A phosphor bronze leaf, 7.6 mm wide and 0.3 mm thick, carries a delicate probe and bends over a free length of exactly 4 mm; at each end it is held against a flat metal seat 4.25 mm long. This part spreads the pull of two M1.6 pan-head screws, 3.8 mm apart across the leaf and midway along the seat, and gives the bend a straight edge to start from. The leaf brings up to 19 N·mm, and 2.7 mm is free beneath it for the part and the 1.3 mm screw heads together. There are two in each instrument, so 4,000 a year.

Screw heads alone would grip the leaf in two round patches and leave the start of the bend undefined. A flat plate the size of the seat, 4.25 x 7.6 mm, gives it a straight edge.

It is laser-cut from 0.76 mm stainless 304 sheet and tumbled to take off the burr, with no bends. Two 1.8 mm holes clear the M1.6 screws, and the corners have a 0.5 mm radius.

Across the holes 4.0 mm of width remains. If the plate took the whole 19 N·mm there, the stress would be 19 x 6 / (4.0 x 0.76²) = 49 MPa, far below yield. With the screw heads it takes 2.06 of the 2.7 mm beneath the leaf.

The model, in build123d:

```python
"""Clamp plate."""

from build123d import *

MARKS_X = (-30, -18.5, -16)
SKID_X = -20.5
STROKE = 12.5
OVERRUN = 0.75
LEFT_END = MARKS_X[0] - SKID_X - OVERRUN
RIGHT_END = LEFT_END + STROKE + 2 * OVERRUN
FRAME_X = 36
FRAME_WALL = 4
CARRIAGE_X = FRAME_X - FRAME_WALL - RIGHT_END  # right face of the carriage, which bears one of the leaf's two seats
FOOT_L = 5.5
SUPPORT_END = 35
LEAF_W = 7.6
CLAMP_L = 4.25
CLAMP_T = 0.76
LEAF_SCREW_Y = 1.9
LEAF_END = CARRIAGE_X - SKID_X - FOOT_L + CLAMP_L  # the leaf's ends butt on a shoulder at the outer end of each seat, which squares the probe
LEAF_SCREWS_X = (SUPPORT_END + CLAMP_L / 2, LEAF_END - CLAMP_L / 2)
LEAF_SPAN = LEAF_SCREWS_X[1] - LEAF_SCREWS_X[0]
CUT = Mode.SUBTRACT
length = CLAMP_L
thickness = CLAMP_T
rows = 1

with BuildPart() as plate:
    with BuildSketch():
        RectangleRounded(length, LEAF_W, 0.5)
        with GridLocations(LEAF_SPAN, 2 * LEAF_SCREW_Y, rows, 2):
            Circle(0.9, mode=CUT)
    extrude(amount=thickness)

result = plate.part
```
